- A technician pulls a 0.85 kg power module out of its rack by this grip, with up to 80 N straight out.
- It stands on a flat steel panel, on two M3 screws from behind, one 30 mm above the other. They reach 5.2 mm (lower) and 4.4 mm (upper) in front of the panel's face.
- A thumb latch to its left is stopped by the upper leg, 15.5 mm in front of the panel. It gets there with about 10 N, but a thumb may press it with up to 60 N.
- A fixed tongue, 0.8 mm thick, stands 13 mm out of the panel, left of the screws' line and 8.4 mm below the upper screw.
- Room: 35 mm in front of the panel; 4 mm to the left and 5 mm to the right of the screws' line.
- Warm exhaust air, up to 65 °C; bare hands.
- 50,000 a year.

Room to the sides is scarce, so the grip is an upright U of 6 mm rod, 28.3 mm deep overall with its coat. A finger gets 17.4 mm between the lower leg and the tongue, and 20.7 mm behind the bar.

Taken as a simple beam, the bar sees 80 × 30 / 4 = 600 N·mm over a section modulus of 21.2 mm³, or 28 MPa. That is little for aluminium 6063-T6. The rod is bent soft, then aged, drilled, tapped, anodised and dipped.

The thumb's 60 N on the latch put at most 60 × 15.5 = 930 N·mm on the foot of the upper leg. Round the tapped hole the section modulus is 19.9 mm³, so the leg sees 47 MPa, which is also little. The foot's edge is 3 mm from the screw's middle, so the screw is pulled with 930 / 3 = 310 N, which an M3 bears easily.

The bends have a radius of 9 mm at the rod's middle, one and a half diameters. They leave 15.5 mm of each leg straight, enough for the latch to land on and for the hole. The hole is drilled 9 mm deep and threaded for 7 mm, so neither screw bottoms.

Bare, the grip could burn a hand: the exhaust can bring it to 65 °C, and bare metal held for 10 s burns from about 55 °C. So the bar, its bends and the lower leg, against which the finger lies, have a dipped coat of soft PVC, 0.8 mm thick. In 10 s heat gets about 1.9 mm into the skin, which resists it as much as the coat does: 1.9 / 0.37 = 5.1 against 0.8 / 0.16 = 5.0, in mm over W/(m·K). The skin thus takes half of the 31 K between its own 34 °C and the metal's 65 °C, and comes to about 50 °C.

The grip is dipped aslant, so that the coat ends 3 mm in front of the panel on the lower leg and 18 mm on the upper: the edge of a dip can wander by a millimetre, and must stay clear of the latch's landing. With the coat the grip reaches 3.8 mm to each side, within the room given. The cord clamp, which slides on a strap to the left of the bar, has a tail that passes 3 mm from the screws' line and would rub on the coat. The strap's designer is asked to lean the strap 13° away from the grip in place of 9°, which takes the tail past at 4.1 mm.

The model, in OpenSCAD, with the PVC coat drawn in one with the rod:

```openscad
// Handle. The panel's face is y = 0 and the grip stands out toward -y; z = 0 lies 5 mm below the lower screw.

$fn = 96;
eps = 0.01;

M3 = 3;
M3_CORE = 2.5;
HANDLE_Z = [5, 35];
HANDLE_D = 6;
HANDLE_OUT = 24.5;
HANDLE_R = 9;
HANDLE_TAP = 7;
HANDLE_DRILL = 9;
COAT_T = 0.8;  // soft PVC, dipped
COAT_ENDS = [3, 18];  // distance from the panel on the lower and the upper leg, clear of the latch's landing

low = HANDLE_Z[0];
high = HANDLE_Z[1];
low_end = COAT_ENDS[0];
high_end = COAT_ENDS[1];
rise = high - low;

module holes(d, deep) {
    for (z = HANDLE_Z)
        translate([0, eps, z])
            rotate([90, 0, 0])
                cylinder(d = d, h = deep + eps);
}

module bend(z, start) {
    translate([0, -HANDLE_OUT + HANDLE_R, z])
        rotate([90, 0, 90])
            rotate(start)
                rotate_extrude(angle = 90)
                    translate([HANDLE_R, 0])
                        children();
}

module rod(d) {
    // Legs
    for (z = HANDLE_Z)
        translate([0, 0, z])
            rotate([90, 0, 0])
                cylinder(d = d, h = HANDLE_OUT - HANDLE_R + eps);

    // Grip
    translate([0, -HANDLE_OUT, low + HANDLE_R - eps])
        cylinder(d = d, h = rise - 2 * HANDLE_R + 2 * eps);

    bend(low + HANDLE_R, 180) circle(d = d);
    bend(high - HANDLE_R, 90) circle(d = d);
}

module bath() {
    rotate([90, 0, 90])
        linear_extrude(height = 2 * HANDLE_D, center = true)
            polygon([
                [high_end - 2 * low_end, low - rise],
                [low_end - 2 * high_end, high + rise],
                [low_end - 2 * high_end, low - rise]
            ]);
}

// The coat: a thicker rod, as far as it dips into the slanting bath. It is added before the holes are cut
module coat() {
    intersection() {
        rod(HANDLE_D + 2 * COAT_T);
        bath();
    }
}

difference() {
    union() {
        rod(HANDLE_D);
        coat();
    }
    holes(M3, HANDLE_TAP);
    holes(M3_CORE, HANDLE_DRILL);
}
```
